- The sliding arm of a welding manipulator: it carries 150 kg, 0.29 m beyond its tip. 24 a year.
- It slides 3.2 m through a carriage that is 1,228 mm long over its roller blocks. Roller pairs above and below stand 1,120 mm apart.
- The carriage leaves 270 mm of height. On one side its plate stands 100 mm from the boom's middle; a 20 mm deep rack must fit between.
- At full reach the tip is 3.36 m beyond the front rollers.
- Angle-section ways are welded along top and bottom, and a 20 mm flange on each end.
- Screwed on: the rack, 3.3 m long, with fourteen M6 screws and two 8 mm dowels; two end stops with four M6 each; two switch strikers with two M5 each.
- The boom's own bending under the payload may add no more than 3 mm of sag at the tip.

Sag decides this part. A 250 x 150 x 8 hollow section has a second moment of 49.7 million mm4, and 1.47 kN on it gives 2.7 mm at the tip, 0.6 of it from the length between the roller pairs. It leaves 10 mm above and below in the carriage, and 25 mm beside it for the rack.

With its own weight and the head, the moment over the front rollers is about 9.6 kN m, or 24 MPa. S355 is far from its limit.

Stroke and carriage alone take 4,428 mm. At 4,760 mm the tube also has room for both end stops and the head's mounting.

It is sawn to length and gets its holes only after ways and flanges are welded on, so the rack's dowels sit true to the finished ways. An 8 mm wall gives an M6 screw eight turns of thread. There are also a 16 mm vent and a 40 mm hole in each side near both ends.

The model, in FreeCAD:

```python
"""Boom. The tube runs up z from its tip end, which lies 20 mm behind the face of the tip's flange; y is the boom's up, and the rack goes on the +x side."""

import math
import FreeCAD as App
import Part
from FreeCAD import Vector

BOOM_OUT, BOOM_IN = 2150, 1050
BOOM_L, BOOM_H, BOOM_W, BOOM_WALL, BOOM_FLANGE_T = 4800, 250, 150, 8, 20
TIP_X, BOOM_Y, BOOM_Z = -1770, -320, 2205
TAIL_X, BOOM_BACK = TIP_X + BOOM_L, BOOM_Y + BOOM_W / 2
BOOM_TUBE_X, BOOM_TUBE_L = TIP_X + BOOM_FLANGE_T, BOOM_L - 2 * BOOM_FLANGE_T
BOOM_HOLE_D, BOOM_HOLE_END, BOOM_HOLE_DROP, VENT_D, VENT_X = 40, 90, 40, 16, 680
BOOM_STOP_T = 50
BOOM_STOP_SCREWS = [(x, y) for x in (-50, 50) for y in (-15, 15)]
SADDLE_W = 710
HOUSING_L = 920
HOUSING_END_T = 15
BRACKET_T = 25
DOWEL_D = 8
BLOCK_L = 114
BLOCK_END = HOUSING_L / 2 + HOUSING_END_T + BRACKET_T + BLOCK_L
BOOM_PINION = dict(module=3, teeth=20)
BOOM_DRIVE_X = -300
BOOM_DRIVE_Z = 2125
BOOM_RACK = dict(module=3, teeth=350, before=116, high=35, line=13, screws=14, dowels=(160, 3140))
RACK_END = 35
SWITCH_W = 30
BOOM_SWITCH_Z = (2230, 2280)
STRIKER_SCREWS = 44
X, Y, Z = Vector(1, 0, 0), Vector(0, 1, 0), Vector(0, 0, 1)
SIDES = (-1, 1)


def at(origin, z=Z, x=None):
    """A place: the piece's origin, and the ways that its z and x point."""
    turn = App.Rotation(x, z.cross(x), z, "ZXY") if x else App.Rotation(Z, z)
    return App.Placement(Vector(*origin), turn)


def shift(x, y):
    """A move in the xy plane of a place."""
    return App.Placement(Vector(x, y, 0), App.Rotation())


def drill(d, depth, places):
    """Cutters for holes, each down the -z of its place, with 1 mm to spare at both ends."""
    cutter = Part.makeCylinder(d / 2, depth + 2, Vector(0, 0, -depth - 1))
    return [cutter.transformed(place.toMatrix()) for place in places]


def rounded_bar(w, h, corner, length):
    bar = Part.makeBox(w, h, length, Vector(-w / 2, -h / 2, 0))
    return bar.makeFillet(corner, [e for e in bar.Edges if e.BoundBox.ZLength > length / 2])


def hollow_section(w, h, wall, length, corner=None):
    """Rectangular hollow section to EN 10219."""
    corner = corner or 2 * wall
    return rounded_bar(w, h, corner, length).cut(rounded_bar(w - 2 * wall, h - 2 * wall, corner - wall, length))


def rack_length(rack):
    return rack["teeth"] * math.pi * rack["module"]


def rack_screws(rack):
    step = (rack_length(rack) - 2 * RACK_END) // (rack["screws"] - 1)
    return [(RACK_END + k * step, rack["line"]) for k in range(rack["screws"])]


def rack_dowels(rack):
    return [(x, rack["line"]) for x in rack["dowels"]]


def pitch_radius(pinion):
    return pinion["module"] * pinion["teeth"] / 2


def pair(place, apart):
    """Two places on the x of a place."""
    return [place * shift(side * apart / 2, 0) for side in SIDES]


BOOM_RACK_AT = at((BOOM_DRIVE_X - BOOM_RACK["before"] * math.pi * BOOM_RACK["module"], BOOM_BACK,
                   BOOM_DRIVE_Z + pitch_radius(BOOM_PINION) + BOOM_RACK["high"] - BOOM_RACK["module"]), Y, X)
BOOM_SWITCH_X = (SADDLE_W + SWITCH_W) / 2
BOOM_STRIKERS = [at((BOOM_SWITCH_X + way, BOOM_BACK, z), Y, X) for z, way in zip(BOOM_SWITCH_Z, (BOOM_OUT, -BOOM_IN))]
BOOM_STOPS = [at((x, BOOM_Y, BOOM_Z + BOOM_H / 2), Z, Y) for x in (BLOCK_END + BOOM_OUT + BOOM_STOP_T / 2, -BLOCK_END - BOOM_IN - BOOM_STOP_T / 2)]
BOOM_TUBE = at((BOOM_TUBE_X, BOOM_Y, BOOM_Z), X, Y)

holes = [(6, [BOOM_RACK_AT * shift(*spot) for spot in rack_screws(BOOM_RACK)]),
         (DOWEL_D, [BOOM_RACK_AT * shift(*spot) for spot in rack_dowels(BOOM_RACK)]),
         (5, [place for striker in BOOM_STRIKERS for place in pair(striker, STRIKER_SCREWS)]),
         (6, [stop * shift(*spot) for stop in BOOM_STOPS for spot in BOOM_STOP_SCREWS]),
         (VENT_D, [at((VENT_X, BOOM_Y - BOOM_W / 2, BOOM_Z), Y * -1)]),
         (BOOM_HOLE_D, [at((x, BOOM_Y + side * BOOM_W / 2, BOOM_Z - BOOM_HOLE_DROP), Y * side) for x in (TIP_X + BOOM_HOLE_END, TAIL_X - BOOM_HOLE_END) for side in SIDES])]

boom = hollow_section(BOOM_W, BOOM_H, BOOM_WALL, BOOM_TUBE_L)
cutters = []
for d, places in holes:
    cutters += drill(d, BOOM_WALL, [BOOM_TUBE.inverse() * place for place in places])
boom = boom.cut(cutters)

result = boom
Part.show(result)
```
